- Ties together the two lifting points of an exoskeleton, which can hang from an overhead tether with its patient.
- Two upright rails, 10 mm thick, have parallel inner faces 272 mm apart. The bar lies square between them.
- Each rail has a 15 mm hole on the bar's axis. Through it comes the M10 shank of a lifting eye, which reaches 16.5 mm past the rail's inner face.
- Load: 850 N upward on each eye, acting 33.5 mm outside the rail's middle.
- Cables, covers and the flanges of a sheet-metal tray leave a radius of 12 mm free round the bar's axis.
- Dry, enclosed space. 50 a year.

Each eye tries to bend upward with 850 N × 33.5 mm = 28 N m. The bar joins the two, so the moments balance through it instead of twisting the rails.

A 20 mm round bar of 6061-T6 is enough. At its threaded ends the stress is 28 N m / 736 mm³ = 38 MPa, even if the bar takes the whole moment. The diameter also leaves a 2.5 mm ring bearing on the rail round its 15 mm hole.

The part is stock bar, sawn off and faced square to 272 mm, with an M10 thread 20 mm deep in each end. The eyes' shanks use 16.5 mm of that, so they clamp the rails before they bottom. There are no other features.

CAD program (build123d, mm):

```python
"""Top bar. Ties the two tether eyes together. z runs along the bar, from its middle; the rails' inner faces lie at both ends."""

import math
from build123d import *

PITCH = {3: 0.5, 4: 0.7, 5: 0.8, 6: 1, 8: 1.25, 10: 1.5, 12: 0.75}  # coarse threads, but for a fine M12
RAIL_Y = (136, 146)
TOP_BAR_D = 20
ADD = Mode.ADD
CUT = Mode.SUBTRACT
UNIT = {"x": Vector(1, 0, 0), "y": Vector(0, 1, 0), "z": Vector(0, 0, 1)}
CENTRE = [(0, 0)]


def spot(axis, point, level):
    """A point of a sketch that lies square to the axis: (y, z) across x, (x, z) across y, (x, y) across z."""
    a, b = point[:2]
    return Vector({"x": (level, a, b), "y": (a, level, b), "z": (a, b, level)}[axis])


def outline(axis, corners, level):
    """A face through corners (a, b) or (a, b, radius)."""
    points, ends = [spot(axis, c, level) for c in corners], []
    for k, corner in enumerate(corners):
        here, radius = points[k], corner[2] if len(corner) > 2 else 0
        back, ahead = (points[k - 1] - here).normalized(), (points[(k + 1) % len(points)] - here).normalized()
        half = math.radians(back.get_angle(ahead)) / 2
        reach = radius / math.tan(half)
        ends.append((here + back * reach, here + (back + ahead).normalized() * (radius / math.sin(half) - radius), here + ahead * reach) if radius else (here,))
    edges = []
    for this, following in zip(ends, ends[1:] + ends[:1]):
        edges += [Edge.make_three_point_arc(*this)] if len(this) == 3 else []
        edges += [Edge.make_line(this[-1], following[0])] if (following[0] - this[-1]).length > 1e-5 else []
    return Face(Wire(edges))


def section(steps):
    """Half the section of a round piece from (diameter, z) or (diameter, z, chamfer)."""
    points, corners = [Vector(s[0] / 2, s[1]) for s in steps], []
    for k, step in enumerate(steps):
        beside = (points[k - 1], points[(k + 1) % len(points)]) if len(step) > 2 else ()
        corners += [points[k] + (other - points[k]).normalized() * step[2] for other in beside] or [points[k]]
    return [(p.X, p.Y) for p in corners]


def turned(steps, mode=ADD):
    revolve(outline("y", section(steps), 0), Axis.Z, mode=mode)


def holes(axis, centres, level, way, steps):
    """Holes that enter at a level and run one way along the axis; steps are (diameter, depth) down the wall."""
    tool = Solid.revolve(outline("y", section([(0, 0), *steps, (0, steps[-1][1])]), 0), 360, Axis.Z)
    add([tool.moved(Plane(spot(axis, c, level), z_dir=UNIT[axis] * way).location) for c in centres], mode=CUT)


def tapped(m, depth):
    core = m - PITCH[m]
    return [(m, 0), (m, depth), (core, depth), (core, depth + 2 * PITCH[m])]


with BuildPart() as part:
    turned([(0, -RAIL_Y[0]), (TOP_BAR_D, -RAIL_Y[0]), (TOP_BAR_D, RAIL_Y[0]), (0, RAIL_Y[0])])
    for end in (1, -1):
        holes("z", CENTRE, end * RAIL_Y[0], -end, tapped(10, 20))

result = part.part
```
